Cap for a lift column, 60 a year, outdoors in spray. Zero is the tube's top end on its axis; z is up, y forward.

- Tube: 35 mm square, 2 mm wall, slots front and rear ending at z −8. Two 2.9 mm tapping screws enter its front face at x ±11, z −4.
- Two 6 mm lift rods at x ±10 slide through, each in an 8 × 7 mm pressed bush with a 6 × 10 × 2 wiper above.
- Lead screw on the axis: 5 mm journal up to z −4, in a 685 bearing (11 × 5) from z −11 to −6.
- The carriage inside must stop at z −14, pushing with 36 N. A limit switch, 5.3 × 8.3 × 6.5 mm at x 10.3, y 9, must trip first and not be crushed.
- A block on the rods, 32 × 49 mm and centred 6.5 forward, comes down to z 5.5.

A snagged arm loads the two bushes sideways with 190 N together.

Rod guides, screw bearing, switch and stop all meet here, above and below one floor. Milled, that takes several set-ups; sintered from PA12 powder it is one piece. Only the seats of bushes and bearing are bored afterwards, since powder does not hold a press fit.

A 41 mm skirt goes 8 mm down over the tube, and a core fills the inside. The core lies against the front wall, where the screws bite. Each bush takes 95 N on 8 × 7 mm, 1.7 MPa.

The bearing sits partly in a 15 mm boss below the core. Next to it a well holds the switch. The well's rim is the hard stop and stands 0.8 mm beyond the switch's case, so the carriage meets nylon and not the switch.

Above, the rim rises round the block at rest on three sides and shelters the wipers. The recess is 1 mm wider than the block, its floor stays 1.5 mm below it, and it is open to the front so that water runs out. The rim's inner edge is chamfered where the block passes.

The part in build123d (millimetres):

```python
"""Column cap. The solid's z 0 is the skirt's lower edge, 8 below the tube's top end.

The heights listed first count from the ground, where the tube ends at 385.
"""

from build123d import *

SIDES = (-1, 1)
CUT = Mode.SUBTRACT
lead_in = 0.5
print_play, tube_play = 0.4, 0.6  # of a print on a part, and of a print in drawn tube
pilot = {2.2: 1.8, 2.9: 2.4}  # for thread-forming screws
top_bearing = (5, 11, 5)  # 685
column_w = 35
column_wall = 2
column_top = 385
core_w, core_y = column_w - 2 * column_wall - tube_play, tube_play / 2  # the cores lie against the front wall, where the screws are
cap_w, cap_bottom, cap_top, cap_recess, cap_edge = 41, 377, 402, 13, 0.8
cap_boss_d, cap_boss_l = 15, 3  # for the top bearing
column_screw_x, column_screw_zs = 11, (120, 381)
journal_top = 381
stroke = 190
carriage_z = 150
carriage_h = 30
rod_d = 6
rod_x = 10
head_room_d = 6.2
bush_d = 8
bush_l = 7
wiper_t = 2
wiper_groove_d, wiper_lip_d, wiper_lip_t = 9.5, 8.6, 1
wiper_z = cap_top - cap_recess - wiper_lip_t - wiper_t
switch_l, switch_w, switch_h, switch_wall, switch_at = 8.3, 5.3, 6.5, 1.2, (10.3, 9)
plunger_h = 2.5
plunger_travel = 0.7
overrun = 1  # from the stroke's end to the hard stop, which stands 0.8 proud of the switch's case
high_switch = (*switch_at, carriage_z + carriage_h + stroke + plunger_h - plunger_travel + switch_h)
high_lead_z = 374
block_w = 32
block_l = 49
block_y = 6.5
seat_press = 0.06  # of a bearing or stem in bored nylon


def cyl(d, z0, z1, mode=Mode.ADD):
    with Locations((0, 0, (z0 + z1) / 2)):
        Cylinder(d / 2, abs(z1 - z0), mode=mode)


def cone(d0, d1, z0, z1, mode=Mode.ADD):
    with Locations((0, 0, (z0 + z1) / 2)):
        Cone(d0 / 2, d1 / 2, z1 - z0, mode=mode)


def block(xs, ys, zs, mode=Mode.ADD):
    with Locations(tuple((a + b) / 2 for a, b in (xs, ys, zs))):
        Box(*(abs(b - a) for a, b in (xs, ys, zs)), mode=mode)


def about(size, middle=0):
    return middle - size / 2, middle + size / 2


def mouth(d, z, way, size=lead_in):
    """The lead-in of a hole that opens upward (way 1) or downward (way -1) at z."""
    cone(*(d, d + 2 * size)[::way], *sorted((z, z - way * size)), CUT)


def rounded(w, l, r, z, y=0):
    with BuildSketch(Plane.XY.offset(z)) as outline:
        with Locations((0, y)):
            RectangleRounded(w, l, r)
    return outline.sketch


def facing(origin, way):
    """A place whose z points along way."""
    return Location(Plane(origin, z_dir=way))


def switch_holder(zs, pocket_zs, lead_zs):
    """A well for a limit switch. Its rim is the hard stop, and its lead leaves toward the column's middle."""
    x, y = switch_at
    block(about(switch_w + print_play + 2 * switch_wall, x), about(switch_l + print_play + 2 * switch_wall, y), zs)
    block(about(switch_w + print_play, x), about(switch_l + print_play, y), pocket_zs, CUT)
    block((x - switch_w, x), (y - switch_l / 2, y), lead_zs, CUT)


rod_places = [(side * rod_x, 0) for side in SIDES]
cap_h = cap_top - cap_bottom
cap_floor = cap_h - cap_recess

socket, groove = column_top - cap_bottom, wiper_z - cap_bottom
seat, stop = high_switch[2] - cap_bottom, carriage_z + carriage_h + stroke + overrun - cap_bottom
with BuildPart() as cap:
    extrude(rounded(cap_w, cap_w, 1.5, 0), cap_h)
    chamfer(cap.edges().group_by(Axis.Z)[0] + cap.edges().group_by(Axis.Z)[-1], lead_in)
    block(about(column_w + tube_play), about(column_w + tube_play), (0, socket), CUT)
    extrude(rounded(core_w, core_w, 2, 0, core_y), socket)
    extrude(rounded(block_w + 1, block_l + 1, 2, cap_floor, block_y), cap_recess, mode=CUT)  # open to the front, where it drains
    chamfer([e for e in cap.edges().group_by(Axis.Z)[-1] if abs(e.center().X) < block_w / 2 + 1 and abs(e.center().Y) < cap_w / 2 - 1], cap_edge)
    cyl(cap_boss_d, -cap_boss_l, 0)
    switch_holder((stop, 0), (stop, seat), (stop, high_lead_z + 1.5 - cap_bottom))
    cyl(top_bearing[1] - seat_press, stop, top_bearing[2] - cap_boss_l, CUT)
    mouth(top_bearing[1], -cap_boss_l, -1, 0.3)
    cyl(top_bearing[1] - 2, 0, journal_top + 1 - cap_bottom, CUT)
    with Locations(rod_places):
        cyl(rod_d + 0.6, stop, cap_floor, CUT)
        cyl(bush_d, groove - bush_l, groove, CUT)
        cyl(wiper_groove_d, groove, groove + wiper_t, CUT)
        cyl(wiper_lip_d, groove, cap_floor, CUT)
    with Locations([facing((side * column_screw_x, column_w / 2, column_screw_zs[1] - cap_bottom), (0, -1, 0)) for side in SIDES]):
        cyl(head_room_d, (column_w - cap_w) / 2, 0, CUT)
        cyl(pilot[2.9], 0, column_wall + 9, CUT)

result = cap.part
```
